The car's fuel line clicks onto this part on top of the petrol tank. Its free end is a 3/8 inch male end to SAE J2044: tube 9.49 mm, bead 12.94 mm across and 1.7 mm wide, 21.12 mm from the tip to the back of the bead. The line's coupling needs 9 mm of plain tube behind that.

The other end joins an acetal elbow for good. The elbow's face, our datum, is 14 mm across, with a coaxial socket 9 mm in bore and 4.2 mm deep; its first 0.6 mm is widened to 10.2 mm. The passage beyond is about 6 mm.

Fuel passes at 400 kPa, through at least 3.5 mm. A mechanic may lean on the tip with 100 N sideways. The part mustn't hold a static charge once the line is on, and the sealing length can't have any seam. Plan for 100,000 a year.

Sealing needs a smooth round tube and static needs a conductive path, so I mould the stem in conductive acetal. It is separate from the elbow, which lets a one-piece sleeve in the mould form the sealing length; the halves split only behind the bead.

A spigot of 8.8 mm enters the socket by 4 mm. Its root is 9.3 mm, so 0.15 mm a side melts over 1.5 mm as a shear weld, and the widened mouth takes the flash. Pressure pushes with under 30 N on 42 mm² of weld.

Bending matters more. The bore runs from 6 mm at the tip to 5.2 mm, and a 2 mm fillet joins the tube to a collar. There, 100 N gives about 41 MPa. The spigot alone would see 100 N at 35.1 mm on its 9.3 mm root (71 mm³), or 50 MPa. That is too near the yield of conductive acetal, often only 40 to 55 MPa against 65 MPa for the plain sort, so the collar, 15 mm across and 3 mm thick, bears on the elbow's face to share it. That joint needs a test. The collar doesn't relieve the tube, whose 41 MPa rules out the weaker conductive grades: before the stem is made, choose one that yields at 50 MPa or more.

The model, in CadQuery:

```python
"""Feed stem, tip up along z. z = 0 is the collar's outer face; the elbow's face, the datum, is at z = -3."""

from math import atan2, cos, radians, sin, tan
import cadquery as cq

DRAFT = 0.6
PLAY = 0.2
SHEAR, WELD_DEPTH, FLASH = 0.15, 1.5, 0.6  # shear welds: what melts on each side, over what depth, and the size of the flash trap
FEED_END, FEED_BORE, FEED_L = (9.49, 12.94, 1.7, 21.12), 6, 32.12  # SAE J2044, 3/8 inch
ELBOW_D = 14.5
SPIGOT_D = 9
SPIGOT_L = 4


def lean(height):
    """How far a drafted face moves in over a height."""
    return abs(height) * tan(radians(DRAFT))


def post(d, root, tip):
    """A boss or core pin of diameter d at its root, drafted toward its tip."""
    return (
        cq.Workplane("XZ")
        .polyline([(0, root), (d / 2, root), (d / 2 - lean(tip - root), tip), (0, tip)])
        .close()
        .revolve(360, (0, 0, 0), (0, 1, 0))
    )


def tube(d, z0, z1):
    """A plain rod."""
    return cq.Workplane("XY", origin=(0, 0, z0)).circle(d / 2).extrude(z1 - z0)


def quick_connect(d, bead, width, nose, root, length):
    """A line end: plain tube, bead, sealing length and lead-in; nose runs from the tip to the back of the bead."""
    r, at = d / 2, length - nose
    slope = atan2(0.8, 2)
    trim = 3 * tan(slope / 2)  # what the rounding of the lead-in takes off each side of its corner
    return (
        cq.Workplane("XZ")
        .moveTo(0, root)
        .lineTo(r, root)
        .lineTo(r, at)
        .lineTo(bead / 2 - 0.5, at)
        .tangentArcPoint((bead / 2, at + 0.5), relative=False)
        .lineTo(bead / 2, at + width - 0.7)
        .tangentArcPoint((bead / 2 - 0.7, at + width), relative=False)
        .lineTo(r, at + width)
        .lineTo(r, length - 2 - trim)
        .tangentArcPoint((r - trim * sin(slope), length - 2 + trim * cos(slope)), relative=False)
        .lineTo(r - 0.8, length)
        .lineTo(0, length)
        .close()
        .revolve(360, (0, 0, 0), (0, 1, 0))
    )


stem = quick_connect(*FEED_END, 0, FEED_L).union(tube(ELBOW_D + 0.5, -3, 0))
stem = stem.edges(cq.selectors.BoxSelector((-5, -5, -0.1), (5, 5, 0.1), boundingbox=True)).fillet(2)
stem = (
    stem.union(tube(SPIGOT_D - PLAY, -3 - SPIGOT_L, -3))
    .union(tube(SPIGOT_D + 2 * SHEAR, -3 - FLASH - WELD_DEPTH, -3))  # shear weld
    .cut(post(FEED_BORE, FEED_L, -3 - SPIGOT_L))
)

result = stem
```
